Inside a small drone's pod, a tray with the electronics slides in from the front. Something has to hold its back end. Heights are from the floor, y is from the centre line, in mm.

- The pod narrows toward the tail. At the station in question its inner wall is 58 wide at z 74, and its lowest point is at z 43.6.
- A ring on the wall, 1 thick, faces forward there. It reaches about 5 in from the skin and up to z 78.
- The tray ends in a tongue 20 wide and 2 thick, from z 47 to 49, which enters by 2.
- Load from the tray: about 2 N up or down in a 5 g pull-out.
- Three motor wires and two servo leads pass aft between z 74 and 84, from y -15 to 11. Cooling air goes the same way.
- -10 to 60 °C, dry. 100 a year.

The job is flat: a slot at the right height, held square in the pod. So I cut it from 2 mm plywood on a laser, which needs no tool and makes the part as thick as the tongue is deep. It is glued to the ring.

The outline follows the pod's section 0.3 mm inside the wall, so the wall centres it. It stops at z 78, level with the ring. The slot is 20.3 x 2.3 mm, an easy slide for the tongue, with about 3 mm of wood under its middle.

For wires and air I cut a notch 36 mm wide from z 56 up through the top edge. That leaves a U with arms nearly 11 mm wide where the pod is widest, and a bar of almost 7 mm over the slot. An open notch lets leads be laid in from above. A closed window would have to be threaded.

CAD program (build123d, mm):

```python
"""Rear frame, drawn flat: x is the brief's y, y is the height from the floor, and z runs aft from the front face. The pod's wall centres it on its seat."""

import math
from bisect import bisect
from build123d import *

FIT = 0.3  # gap between the outline and the pod's wall, and play of the slot on the tongue
POD = [(0.2, 2, 61.4, 64.6, 63), (4, 8.5, 55.5, 69.5, 63), (10, 13.5, 50.5, 73.5, 63), (20, 19.5, 45, 78.5, 63), (40, 27.5, 38.5, 86.5, 63.5),
       (60, 32.8, 34, 92.3, 64), (80, 36.5, 31.3, 96.5, 64.5), (100, 39, 29.5, 99.5, 65), (120, 40.5, 28.5, 101.7, 65.5), (145, 41.3, 28, 103.3, 66),
       (170, 41.5, 28, 104, 66), (200, 41.5, 28.5, 104, 66.5), (230, 39.5, 31, 104, 68), (260, 34.5, 37, 104, 71), (290, 27.5, 46, 104, 76),
       (320, 20.3, 58, 103.3, 82.5), (350, 15, 70, 101.5, 87.5), (370, 11.5, 77.5, 99.7, 89.5), (387, 7.3, 82.7, 97.3, 90)]
POD_END = POD[-1][0]
POD_FULLNESS = [(0, 2, 2), (60, 2.1, 2.4), (170, 2.35, 2.6), (290, 2.35, 2.5), (POD_END, 2, 2)]  # x, power of the section above and below
POD_WALL = 0.85


def smooth(rows, at):
    """The row at a station, on curves that pass through the given rows and never overshoot them."""
    steps = [b[0] - a[0] for a, b in zip(rows, rows[1:])]
    rates = [[(v - u) / h for u, v in zip(a, b)] for a, b, h in zip(rows, rows[1:], steps)]
    slopes = [rates[0], *([2 * p * q / (p + q) if p * q > 0 else 0 for p, q in zip(a, b)] for a, b in zip(rates, rates[1:])), rates[-1]]
    k = min(max(bisect([r[0] for r in rows], at) - 1, 0), len(steps) - 1)
    t, h = (at - rows[k][0]) / steps[k], steps[k]
    return [(1 + 2 * t) * (1 - t) ** 2 * a + t * (1 - t) ** 2 * h * p + t * t * (3 - 2 * t) * b + t * t * (t - 1) * h * q
            for a, b, p, q in zip(rows[k], rows[k + 1], slopes[k], slopes[k + 1])][1:]


def pod_row(x, wall=0.0):
    """Half width, belly, top and widest line of the pod at x, a wall's depth under the skin."""
    rows = [(math.sqrt(r[0]), *r[1:]) for r in POD]
    here, ahead = smooth(rows, math.sqrt(x)), smooth(rows, math.sqrt(x - 0.1))
    return [v + way * wall * math.hypot(1, (v - u) / 0.1) for v, u, way in zip(here, ahead, (-1, 1, -1, 0))]


def pod_point(x, turn, wall=0.0):
    """The point of the pod's section at x, turn degrees round from the right side over the top."""
    half, belly, top, mid = pod_row(x, wall)
    c, s = math.cos(math.radians(turn)), math.sin(math.radians(turn))
    high, power = (top - mid, smooth(POD_FULLNESS, x)[0]) if s > 0 else (mid - belly, smooth(POD_FULLNESS, x)[1])
    reach = (abs(c) ** power + abs(s) ** power) ** (-1 / power)
    return Vector(x, half * c * reach, mid + high * s * reach)


PLY = 2
TRAY_Z = 47
TRAY_X = (34, 280)
TRAY_TOP = TRAY_Z + PLY
TRAY_TONGUE = 10
FRAME_TOP = 78


def frame_face(x, depth, top):
    """The pod's section at x, in arcs, a depth under the skin and cut off at top; sketch x is y, sketch y is z."""
    points = [pod_point(x, -90 + 15 * k, depth) for k in range(25)]
    flat = [Vector(p.Y, p.Z, 0) for p in points]
    whole = Face(Wire([Edge.make_three_point_arc(*flat[k:k + 3]) for k in range(0, 24, 2)]))
    return (whole & Face.make_rect(200, 2 * top)).faces()[0]


with BuildPart() as frame:
    with BuildSketch():
        add(frame_face(TRAY_X[1], POD_WALL + FIT, FRAME_TOP))
        with Locations((0, TRAY_Z + PLY / 2)):  # slot for the tray's tongue
            Rectangle(2 * TRAY_TONGUE + FIT, PLY + FIT, mode=Mode.SUBTRACT)
        with Locations((0, TRAY_TOP + 7)):  # way for the cooling air and the tail's cables
            RectangleRounded(36, 50, 10, align=(Align.CENTER, Align.MIN), mode=Mode.SUBTRACT)
    extrude(amount=PLY)

result = frame.part
```
